- Equipment shelf in the nose of an unmanned aeroplane, with a camera mount hung below. Datum: x aft from the nose, y from the centre plane, in mm.
- Rests on two rails, 15 wide, along the nose's sides from x 135 to 470. Their 2.3 pilot holes are at x 150, 275 and 410, y ±65, ±71 and ±73.
- Must be drawn out aft, loaded, through an opening 159 wide.
- Camera mount: four M4 points, x 196 and 268, y ±52; its lead comes up at (300, 54).
- Battery 148 × 76, centred at x 208, with two 16 wide straps.
- Circuit board: M3 at x 375 and 445, y ±55.
- Heat sink 60 × 80 below: M3 at x 434 and 478, y ±35. A radio 28 × 52 is bonded on top of it at x 468; its video lead rises from below, ahead of it.
- Up to 3 kg of payload at x 326; 8 g at launch, 42 g downward at landing. Damp air; 120 a year.

Everything here sits on one flat plane, so a laser-cut plywood sheet, 4 mm thick and varnished, does the job without tooling.

The edge follows the nose's sides and is 157 mm wide at the rear. That leaves about 1 mm a side in the 159 mm opening. Six 3.2 mm holes match the rails.

Slots of 19 × 4 mm beside the battery take the straps. A 14 mm hole passes the camera's lead. The rear end is cut out 53 mm wide, so that the radio sits directly on the heat sink. A window 84 mm wide ahead of it lets the video lead rise.

The thin sheet has a limit. At 42 g a 3 kg block weighs 1,240 N. On a base 72 mm wide and 100 mm long it would bend the sheet to some 115 MPa, which plywood does not hold. Heavy payload therefore needs a base that reaches both rails.

The part in build123d (millimetres):

```python
"""Nose shelf. Screwed to two rails; with the nose off, it is lifted and drawn out aft with the camera under it."""

import math
from build123d import *

SIDES = (1, -1)  # right, left
THIN_PLY = 4
TAPPING_HOLE = 3.2
CLEAR = {3: 3.4, 4: 4.5, 5: 5.5, 6: 6.6}  # clearance holes of metric screws
HALF_WIDTH, KEEL, NOSE_FLOOR, CORNER = 85, 2, 45, 32
POD_ROWS = (
    (3, 23, 131, 155, 9), (5, 30, 121, 164, 13), (11, 39, 108, 173, 18), (21, 48, 95, 182, 22), (35, 56, 80, 191, 25),
    (55, 64, 65, 203, 27), (80, 70, 54, 217, 29), (120, 75, 47, 235, 31), (175, 79, NOSE_FLOOR, 254, CORNER),
    (240, 82, NOSE_FLOOR, 271, CORNER), (310, 84, NOSE_FLOOR, 284, CORNER), (380, HALF_WIDTH, 44, 293, CORNER),
    (420, HALF_WIDTH, 41, 297, CORNER), (445, HALF_WIDTH, 30, 299, CORNER), (470, HALF_WIDTH, 14, 301, CORNER),
    (495, HALF_WIDTH, 4, 303, CORNER), (525, HALF_WIDTH, KEEL, 305, CORNER), (565, HALF_WIDTH, KEEL, 310, CORNER),
    (607, HALF_WIDTH, KEEL, 320, CORNER), (655, HALF_WIDTH, KEEL, 336, CORNER), (705, HALF_WIDTH, KEEL, 353, CORNER),
    (760, HALF_WIDTH, KEEL, 369, CORNER), (820, HALF_WIDTH, KEEL, 380, CORNER), (880, HALF_WIDTH, KEEL, 385, CORNER),
    (950, HALF_WIDTH, KEEL, 389, CORNER), (1000, HALF_WIDTH, KEEL, 392, CORNER), (1045, HALF_WIDTH, KEEL, 393, CORNER),
    (1100, 83, KEEL, 393, CORNER), (1150, 75, KEEL, 393, CORNER), (1195, 58, 3, 393, 30), (1225, 41, 8, 393, 26),
    (1245, 26, 15, 393, 19), (1257, 15, 21, 393, 12), (1263, 9, 25, 393, 7), (1265, 6, 27, 393, 4))
SHELF_X = 126
SHELF_END = 486
SHELF_INSET = 6.5
RAIL_SCREW_X = (150, 275, 410)
RAIL_SCREW_INSET = 12
GIMBAL_X = 232
DAMPERS = [(x, y) for x in (-36, 36) for y in (-52, 52)]
BATTERY_W = 76
STRAP_X = (160, 232)
STRAP_W = 16
SHELF_LOOM = (300, 54)
RADIO_X = 468
RADIO_L = 28
RADIO_W = 52
SINK_X = 456
SINK_L = 60
SINK_SCREWS = [(x, y) for x in (-22, 22) for y in (-35, 35)]
BOARD_X = 410
BOARD_HOLES = [(x, y) for x in (-35, 35) for y in (-55, 55)]


def faired(column, x):
    """A column of POD_ROWS at x, on a curve that never overshoots its rows."""
    xs, vs = [r[0] for r in POD_ROWS], [r[column] for r in POD_ROWS]
    x = min(max(x, xs[0]), xs[-1])
    k = min(sum(v <= x for v in xs), len(xs) - 1) - 1
    rate = lambda i: (vs[i + 1] - vs[i]) / (xs[i + 1] - xs[i])
    blend = lambda p, q: 2 * p * q / (p + q) if p * q > 0 else 0
    p, q = blend(rate(max(k - 1, 0)), rate(k)), blend(rate(k), rate(min(k + 1, len(xs) - 2)))
    h = xs[k + 1] - xs[k]
    t = (x - xs[k]) / h
    return (1 + 2 * t) * (1 - t) ** 2 * vs[k] + t * (1 - t) ** 2 * h * p + t * t * (3 - 2 * t) * vs[k + 1] + t * t * (t - 1) * h * q


def pod_profile(x, inset=0):
    """Half width, keel, top and corner radius at x, inset under the skin."""
    ring = [(x + inset * math.cos(math.radians(a)), inset * math.sin(math.radians(a))) for a in range(0, 181, 10)]
    return (min(faired(1, u) - d for u, d in ring), max(faired(2, u) + d for u, d in ring),
            min(faired(3, u) - d for u, d in ring), faired(4, x) - inset)


def nose_side(start, end, inset):
    """Points along the flat of the nose's right side, seen from above."""
    return [(x, pod_profile(x, inset)[0]) for x in (start + (end - start) * k / 12 for k in range(13))]


def nose_plan(start, end, inset):
    edge = nose_side(start, end, inset)
    with BuildSketch() as outline:
        with BuildLine():
            Spline(edge)
            Polyline(edge[-1], (end, 0), (start, 0), edge[0])
        make_face()
        mirror(about=Plane.XZ)
    return outline.sketch


def rail_screws(sides=SIDES):
    return [(x, s * (faired(1, x) - RAIL_SCREW_INSET)) for s in sides for x in RAIL_SCREW_X]


with BuildPart() as shelf:
    with BuildSketch():
        add(nose_plan(SHELF_X, SHELF_END, SHELF_INSET))
        with Locations(*rail_screws()):
            Circle(TAPPING_HOLE / 2, mode=Mode.SUBTRACT)
        with Locations(*[(GIMBAL_X + x, y) for x, y in DAMPERS]):
            Circle(CLEAR[4] / 2, mode=Mode.SUBTRACT)
        with Locations(*[(BOARD_X + x, y) for x, y in BOARD_HOLES], *[(SINK_X + x, y) for x, y in SINK_SCREWS]):
            Circle(CLEAR[3] / 2, mode=Mode.SUBTRACT)
        with Locations(*[(x, s * (BATTERY_W / 2 + 1)) for x in STRAP_X for s in SIDES]):
            RectangleRounded(STRAP_W + 3, 4, 1, mode=Mode.SUBTRACT)
        with Locations(SHELF_LOOM):
            Circle(7, mode=Mode.SUBTRACT)
        with Locations((SINK_X - SINK_L / 2, 0)):
            RectangleRounded(44, 84, 12, align=(Align.MAX, Align.CENTER), mode=Mode.SUBTRACT)
        with Locations((RADIO_X - RADIO_L / 2 - 0.5, 0)):
            RectangleRounded(2 * RADIO_L, RADIO_W + 1, 3, align=(Align.MIN, Align.CENTER), mode=Mode.SUBTRACT)
    extrude(amount=THIN_PLY)

result = shelf.part
```
